- Upright pivot of a crawler's left flipper. It hangs from a bearing and holds the blade below.
- Datum: the blade's lower screw, z up along the pivot's axis.
- Blade: M2 screws from the front at z = 0 and 9, against a flat strip whose face is 2 mm behind the axis.
- Bearing: 4.1 mm bore from z = 44.5 to 61.5.
- Two collars, 4.1 mm bore and 5 mm high, centred at z = 40.9 and 64.8. Each has an M2 screw that must point a set way from straight ahead: the lower 17 degrees inboard, the upper 30 degrees outboard.
- The flipper turns through 90 degrees, and the collars must neither slip nor need setting. At the end of the turn the head of the lower collar's screw meets a fixed stop, whose face is 4 mm behind the axis.
- Seeds push the blade forward with 4 N at z = -5.
- Two a year.

A 4 mm tube with a 1 mm wall fits the bore and can be pressed flat at one end. The flat is 26 mm long, 2 mm thick and 5.1 mm wide. It is offset to the rear so that it lies on the strip, and two 2.2 mm holes are pierced through it. The tube's 9.4 mm² of metal sets the flat's width: 5.7 mm would take 10.6 mm².

The tube bends most at the bearing's lower face: 4 N × 49.5 mm / 5.9 mm³ = 34 MPa against 193 MPa, the yield of 5052-H32. At the upper blade screw the pierced flat, with its rounded edges, sees 4 N × 14 mm / 1.4 mm³ = 40 MPa.

Each collar's screw seats in a milled flat 2.1 mm wide and 0.3 mm deep. Its shoulders fix the height and its face fixes the heading, so nothing is set by eye. The flats are shallow because the lower one lies near the place of highest bending; a cross hole would weaken the tube far more. Their headings make this a left-hand part.

CAD program (build123d, mm):

```python
"""Left wrist shaft. The origin is on the pivot's axis at the tube's lower end, 13 mm below the blade's lower screw; x is forward and y outboard."""

from math import asin, atan2, degrees, hypot, pi
from build123d import *

RIGHT = -1
BASE = (Align.CENTER, Align.CENTER, Align.MIN)
TOP = (Align.CENTER, Align.CENTER, Align.MAX)
WRIST_RANGE = 90
BELLY_T = 2
M2_CLEAR = 2.2
BRACKET_REACH = 26.5
CRADLE_BACK = 12.5
SPACER_H = 14
LIFT_Z = BELLY_T + SPACER_H + CRADLE_BACK
RAIL_H = 17
RAIL_D = 6
RAIL_Z = 14.5
RAIL_FACE = BRACKET_REACH + RAIL_D
STOP_T = 3
FINGER_T = 2
STOP_FACE = RAIL_FACE + FINGER_T
BLADE_H = 40
BLADE_T = 3
BLADE_DEPTH = 30
BLADE_Z = BLADE_H / 2 - BLADE_DEPTH - LIFT_Z
STRIP_T = 2
STRIP_RISE = 9
SHAFT_D, SHAFT_WALL, SHAFT_L, SHAFT_FLAT, SHAFT_TAIL = 4, 1, 95, 26, 13
WRIST_X = STOP_FACE + BLADE_T + STRIP_T + SHAFT_D / 2
COLLAR_H = 5
THRUST_T = 0.8
END_PLAY = 0.3
COLLAR_Z = RAIL_Z + RAIL_H / 2 + THRUST_T + COLLAR_H / 2
LOWER_COLLAR_Z, SHAFT_Z = 2 * RAIL_Z - COLLAR_Z - END_PLAY, BLADE_Z - SHAFT_TAIL
SEAT_W, SEAT_DEPTH = 2.1, 0.3  # a shouldered flat for each collar's screw; shallow, as the lower one lies where the shaft bends most
SEAT_R = SHAFT_D / 2 - SEAT_DEPTH
SET_SCREW_L = 4
COLLAR_HEAD_D = 3.8
COLLAR_HEAD_H = 2
COLLAR_HEAD_R = 0.2
BAND_TURN = 30


def dog_turn():
    """How far outward the lower collar's screw points, so that its head meets the fixed stop at the end of the flipper's turn."""
    along, aside = SEAT_R + SET_SCREW_L + COLLAR_HEAD_H - COLLAR_HEAD_R, COLLAR_HEAD_D / 2 - COLLAR_HEAD_R
    past = asin((WRIST_X - STOP_FACE - STOP_T - COLLAR_HEAD_R) / hypot(along, aside)) - atan2(aside, along)
    return WRIST_RANGE - 90 - degrees(past)


def collar_seats(s):
    """Height along the shaft and heading of the lower and the upper flat."""
    return [(LOWER_COLLAR_Z - SHAFT_Z, s * dog_turn()), (COLLAR_Z - SHAFT_Z, s * BAND_TURN)]


def make_wrist_shaft():
    """The right one: a tube, its lower end pressed flat to the side that lies on the strip. Two milled flats set the collars' heights and headings."""
    flat_t, flat_w = 2 * SHAFT_WALL, pi * (SHAFT_D / 2 - SHAFT_WALL) + 2 * SHAFT_WALL  # the flat has the tube's own area of metal
    round_z = SHAFT_FLAT + 1.2 * SHAFT_D
    with BuildPart() as shaft:
        with BuildSketch() as flat:
            with Locations(((flat_t - SHAFT_D) / 2, 0)):
                SlotOverall(flat_w, flat_t, rotation=90)
        extrude(amount=SHAFT_FLAT)
        with BuildSketch(Plane.XY.offset(SHAFT_FLAT)):
            add(flat.sketch)
        with BuildSketch(Plane.XY.offset(round_z)):
            Circle(SHAFT_D / 2)
        loft()
        with BuildSketch(Plane.XY.offset(round_z)):
            Circle(SHAFT_D / 2)
        extrude(amount=SHAFT_L - round_z)
        chamfer(shaft.edges().sort_by(Axis.Z)[-1], 0.2)
        with Locations((0, 0, round_z)):
            Cylinder(SHAFT_D / 2 - SHAFT_WALL, SHAFT_L, align=BASE, mode=Mode.SUBTRACT)
            Cone(0.1, SHAFT_D / 2 - SHAFT_WALL, 0.6 * SHAFT_D, align=TOP, mode=Mode.SUBTRACT)
        with Locations(Plane.YZ), Locations((0, SHAFT_TAIL), (0, SHAFT_TAIL + STRIP_RISE)):
            Hole(M2_CLEAR / 2)
        with Locations(*[Pos(0, 0, z) * Rot(0, 0, turn) for z, turn in collar_seats(RIGHT)]), Locations((SEAT_R, 0)):
            Box(SHAFT_D, SHAFT_D, SEAT_W, align=(Align.MIN, Align.CENTER, Align.CENTER), mode=Mode.SUBTRACT)
    return shaft.part


with BuildPart() as shaft:
    add(make_wrist_shaft())
    mirror(about=Plane.XZ, mode=Mode.REPLACE)

result = shaft.part
```
